- Hollow rotor shaft of a robot joint's motor: 2,000 rpm, 5 N m at peak.
- Datum: front end z = 0, z toward the rear.
- Front end: gear cam, four M4x12 screws on Ø39, through a 5 mm web. The cam's Ø50 recess centres it on the hub, z = 0 to 1.5.
- Grease seal: lip on Ø50, z = 2.8 to 7.8.
- Ball bearings 50 x 65 x 7 at z = 8.8 and 53.3, pushed toward each other with 310 N.
- Magnet ring: bore Ø72, z = 19.3 to 48.3, bonded.
- Brake disc: bore Ø48 with two flats 45 apart, 2 thick, from z = 64.8; it must slide. 4 N m.
- Encoder ring: bore Ø44, seated from z = 82.3, 4 long.
- Inside turns a slow Ø26 shaft. At the rear it has a bearing of Ø32 x 4 at z = 79.8 and a seal of Ø31 x 4 at z = 75.3.
- 1,000 a year.

The seal lip rubs at π × 0.05 × 33.3 = 5.2 m/s, which would soon groove aluminium. C45 can be hardened at that track and ground.

The hub is turned from bar, 86.3 mm long. Both bearing journals and the encoder's seat are ground in one setting, so they share one axis. The journals are Ø50.01 for a light press. Ø55 shoulders between the bearings take the 310 N without touching their outer rings.

The magnet ring slides on from the front against a Ø75 collar. The bore is 28 mm and clears the slow shaft by 1 mm a side. It opens at the rear into two steps for the seal and the bearing.

Two milled flats drive the brake disc and let it float. They start 1.5 mm ahead of its friction face, so the disc never rides up on their end. The M4 threads are 8 mm deep, in the middle of an 11 mm wall.

The model, in OpenSCAD:

```openscad
// Large rotor hub. z counts from the joint's front face: the hub's front end, the brief's z = 0, is at z = 49.2 here.

$fn = 192;
eps = 0.01;

// screws: count, thread, length, bolt circle
cam_screws = [4, 4, 12, 39];
cup_z = 13;  // floor of the cup, sunk in the bearing's inner ring
cup_length = 38;
cam_web = 5;
web_t = 12;
stator = [115, 87, 25, 38];  // outside, bore, stack, over windings
magnet_bore = 72;
rotor_bearing = [50, 65, 7];  // 6810
rotor_seal = [50, 62, 5];
shaft_bearing = [25, 32, 4];
inner_seal = [25, 31, 4];  // between rotor hub and hollow shaft
hub_bore = 28;
shield_t = 8;
brake_seat = [48, 45];  // diameter, across its two flats
encoder = [44, 56];  // seat on the hub, outside of the rotor's ring
post = [54, 27];  // radius and length of the board's standoffs

FIT = 0.04;  // play of a pilot inside a joint, taken off the shaft
GLUE = 0.06;  // play of a bonded seat
PRESS = 0.02;  // interference of a dowel; half of it on a ground journal
SNUG = 0.02;  // play of a bought ring in its seat, and of every pilot that centres the gear or the rotor
SEAL_LEAD_IN = 2.5;
SPRING_STACK = 1.5;
PLATE_T = 3;
FLAT_RUN = 1.5;  // the hub's flats go on this far below the brake's friction face
ROTOR_RING_H = 9;
RING_SEAT = 4;
RING_GAP = 0.5;
cam_pitch = 0.7;  // M4

// stations along the axis
web_z = cup_z + cup_length;
nose_z = web_z - 1.8;
seal_z = web_z + 1;
front_bearing_z = seal_z + rotor_seal[2] + 1;
winding_z = web_z + web_t + 1;
stack_z = winding_z + (stator[3] - stator[2]) / 2;
magnet_z = stack_z - 2;
magnet_end = stack_z + stator[2] + 2;
shield_z = winding_z + stator[3] + 1;
plate_z = shield_z + shield_t;
rear_bearing_z = plate_z - SPRING_STACK - rotor_bearing[2];
brake_z = plate_z + PLATE_T;
head_z = brake_z + post[1];
ring_top = head_z - RING_GAP;
ring_z = ring_top - ROTOR_RING_H;
hub_end = ring_z + RING_SEAT;
shaft_bearing_z = hub_end - SEAL_LEAD_IN - shaft_bearing[2];
inner_seal_z = shaft_bearing_z - 0.5 - inner_seal[2];

journal = rotor_bearing[0] + PRESS / 2;
seat = magnet_bore - GLUE;
pocket = shaft_bearing[1] + FIT;
land = rotor_bearing[0] + (rotor_bearing[1] - rotor_bearing[0]) / 3;  // outside of the ball bearing's inner ring
ring_seat = encoder[0] - SNUG;
front = front_bearing_z + rotor_bearing[2];
collar_end = magnet_end + 1.5;
cam_thread_depth = cam_screws[2] - cam_web + 1;

rotor_hub_corners = [
    [hub_bore, nose_z, 0.3], [journal, nose_z, 0.5], [journal, front],
    [land, front], [land, magnet_z], [seat, magnet_z, 0.3],
    [seat, magnet_end], [magnet_bore + 3, magnet_end], [magnet_bore + 3, collar_end], [land, collar_end],
    [land, rear_bearing_z], [journal, rear_bearing_z], [journal, plate_z], [brake_seat[0] - FIT, brake_z - FLAT_RUN],
    [brake_seat[0] - FIT, ring_z, 0.3], [ring_seat, ring_z], [ring_seat, hub_end, 0.3],
    [pocket, hub_end, 0.3], [pocket, shaft_bearing_z], [inner_seal[1], shaft_bearing_z], [inner_seal[1], inner_seal_z],
    [hub_bore, inner_seal_z]
];

function corner_point(c) = [c[0] / 2, c[1]];
function toward(a, b, distance) = a + distance * (b - a) / norm(b - a);

// (diameter, z) or (diameter, z, chamfer) corners as (radius, z) points.
function bevelled(corners) = let (n = len(corners)) [
    for (k = [0 : n - 1])
        let (
            here = corner_point(corners[k]),
            before = corner_point(corners[(k + n - 1) % n]),
            after = corner_point(corners[(k + 1) % n]),
            cut = len(corners[k]) > 2 ? corners[k][2] : 0
        )
        each (cut > 0 ? [toward(here, before, cut), toward(here, after, cut)] : [here])
];

module drill(diameter, depth) {
    translate([0, 0, -eps])
        cylinder(d = diameter, h = depth + eps);
}

// A thread of that depth in a hole drilled three pitches deeper.
module tap_blind(thread, pitch, depth) {
    drill(thread, depth);
    drill(thread - pitch, depth + 3 * pitch);
}

difference() {
    rotate_extrude()
        polygon(bevelled(rotor_hub_corners));

    // two flats drive the brake disc, which floats on them
    for (a = [0, 180])
        rotate([0, 0, a])
            translate([brake_seat[1] / 2 - FIT / 2, -brake_seat[0] / 2, brake_z - FLAT_RUN])
                cube([10, brake_seat[0], ring_z - brake_z + FLAT_RUN + eps]);

    for (k = [0 : cam_screws[0] - 1])
        rotate([0, 0, 360 * k / cam_screws[0]])
            translate([cam_screws[3] / 2, 0, nose_z])
                tap_blind(cam_screws[1], cam_pitch, cam_thread_depth);
}
```
